- Holds a camera and its window in the front of a sealed camera head.
- Datum: z = 0 on the outside of the face plate, z outward.
- Face plate: 4 mm thick with a 40 mm opening. Behind it lies a gasket, squeezed to 0.8 mm.
- Housing: a 43.2 mm bore behind the gasket, with a floor at z = −20 that is open over its middle 36 mm.
- Camera: enters from behind by an M16 x 1.5 barrel 13 mm long. Its 26 mm body stops at z = −20, and its lens tip reaches z = −7.4. Wide-angle view.
- Window: toughened glass, 37 x 3 mm, bonded in.
- IP67, knocks and grit in a steel pipe, no stray reflections.
- Six a year.

Everything is round and on one axis, so the cup is turned from 6061 bar and painted black against reflections. The thread and the outside of the nose are masked: the nose has only 0.05 mm a side in the opening, and a coat of paint would fill that.

Its rear face stands on the housing's floor. A 43 mm flange fills the bore, and its front at z = −4.8 presses on the gasket 1.5 mm beyond the opening. The face plate's screws thus clamp and seal the cup without any of its own. The 39.9 mm nose fits the opening and stops 0.6 mm below the plate, out of the way of knocks.

The glass lies on a 2.1 mm ledge, 1 mm below the rim, and clears the lens by 2.8 mm. From the lens tip the rim allows atan(18.6 / 6.8) = 70° to each side. The bore widens in steps from the camera's barrel to the glass.

The camera's M16 x 1.5 thread has 10 mm of engagement.

The model, in FreeCAD:

```python
"""Lens cup."""

import FreeCAD as App
import Part
from FreeCAD import Vector

FACE_T = 4
GASKET_GAP = 0.8
LENS_D = 40
CUP_L = 20
CUP_FLANGE = 3
CUP_RIM = -0.6


def section(*corners):
    """Half the section of a turned piece, as (radius, z), anticlockwise."""
    points = [Vector(r, 0, z) for r, z in corners]
    return Part.Face(Part.makePolygon(points + points[:1]))


def cup(d, inside):
    """A window's black cup; Z looks out of the face, which lies at z = 0."""
    r, flange = d / 2 - 0.05, (d + CUP_FLANGE) / 2
    glass = d / 2 - 1.4
    profile = section(
        (inside[-1][0], -CUP_L),
        (flange, -CUP_L),
        (flange, -FACE_T - GASKET_GAP),
        (r, -FACE_T - GASKET_GAP),
        (r, CUP_RIM),
        (glass, CUP_RIM),
        (glass, -4.6),
        *inside,
    )
    return profile.revolve(Vector(0, 0, 0), Vector(0, 0, 1), 360)


def make_lens_cup():
    return cup(LENS_D, [(16.5, -4.6), (16.5, -7), (13, -7), (13, -10), (8, -10)])


result = make_lens_cup()
Part.show(result)
```
